Water at up to 415 MPa has to go from a coupling on a waterjet head's tilt axis to the inlet beside its jet; both ends turn together. With u along the axis from the tool point, v across it towards the jet and y sideways, the coupling's mouth is at u = 236, facing down, and the inlet's at v = 117, y = 20, u = 117, facing +y; both take 6.35 mm tube with a 59 degree cone, seated 12.2 mm inside and held there by a gland that presses on a collar, which is screwed on the tube by a 1/4-28 left-hand thread, and the inlet's gland stands out 9.5 mm and needs 6 mm more to back out. On the way lie a 7 mm bore from u = 128 to 220 and a bracket with a 12 mm bore and a 68 mm hub between u = 110 and 132.5, whose 43 mm wide beam runs towards the jet; 200 a year work in spray and garnet.

One bent length has no joints to leak between its two cones. The wall is 2.1 mm, in cold-worked 316 of at least 690 MPa yield. It becomes plastic right through at 1.155 x 690 x ln(6.35/2.15) = 860 MPa, twice the working pressure.

The tube runs straight down the axis, turns 90 degrees below the bracket at u = 99, swings out to y = 43, and climbs beside the beam to y = 56. There it turns back into the inlet. The three bends are about 90, 48 and 98 degrees, all on a 16 mm centre-line radius. This thins the outer wall by 6.35 / 38.35, or 17 %, to 1.75 mm, which still holds 770 MPa before it is plastic right through.

The last straight is 29.7 mm. Less 12.2 in the port and 9.5 of gland, that leaves 8 mm for backing the gland out. Both ends are coned to a 3.2 mm tip and threaded 1/4-28 left hand up to 14 mm from it, for the collars; without them nothing holds the tube in its ports. The model shows these threads plain. At their root, 5.24 mm across, the tube becomes plastic right through at 1.155 x 690 x ln(5.24/2.15) = 710 MPa, 1.7 times the working pressure.

The model, in build123d:

```python
"""Short tube."""

import math
from build123d import *

A_LEAN = 45  # between the two axes
SIN, COS = math.sin(math.radians(A_LEAN)), math.cos(math.radians(A_LEAN))
TUBE_D, TUBE_WALL = 6.35, 2.1
TUBE_BEND = 16  # centre line, on the bender's 5/8 in die; the cold-worked tube takes no tighter bend
TUBE_TIP = 3.2
TUBE_CONE = 59
PORT_DEPTH = 11
SEAT_D = 4.6
SEAT_ANGLE = 60
TUBE_IN = PORT_DEPTH + (SEAT_D - TUBE_TIP) / 2 / math.tan(math.radians(SEAT_ANGLE / 2))  # port's mouth to the tube's tip
CONE_L = (TUBE_D - TUBE_TIP) / 2 / math.tan(math.radians(TUBE_CONE / 2))
Z_BEAM = 131
BEAM_T = 22
INLET_PORT_Z = 12
INLET_GAP = 0.5
PORT_Y = 20
Z_INLET = Z_BEAM + BEAM_T
Z_BLOCK = Z_INLET + INLET_GAP
U_COUPLING = 236
U_RUN, KNEE = 99, (30, 43)
RISE_Y = 56  # leaves a straight on which the gland backs right out of the inlet block
Z_PORT = Z_BLOCK + INLET_PORT_Z
SHORT_TUBE = [(0, 0, U_COUPLING + TUBE_IN), (0, 0, U_RUN), (*KNEE, U_RUN), (Z_PORT * SIN, RISE_Y, Z_PORT * COS),
              (Z_PORT * SIN, PORT_Y - TUBE_IN, Z_PORT * COS)]
points = SHORT_TUBE

a, b, y, z = map(Vector, (*points[:2], *points[-2:]))
with BuildPart() as tube:
    with BuildLine() as path:
        FilletPolyline(*points, radius=TUBE_BEND)
    with BuildSketch(Plane(a, z_dir=b - a)):
        Circle(TUBE_D / 2)
        Circle(TUBE_D / 2 - TUBE_WALL, mode=Mode.SUBTRACT)
    sweep(path=path.wire())
    for end in (Plane(a, z_dir=b - a), Plane(z, z_dir=y - z)):  # the sealing cones
        with BuildSketch(Plane(end.location * Rot(90, 0, 0))):
            Polygon((TUBE_TIP / 2, 0), (TUBE_D - TUBE_TIP / 2, 0), (TUBE_D - TUBE_TIP / 2, 2 * CONE_L), align=None)
        revolve(axis=Axis(end.origin, end.z_dir), mode=Mode.SUBTRACT)

result = tube.part
```
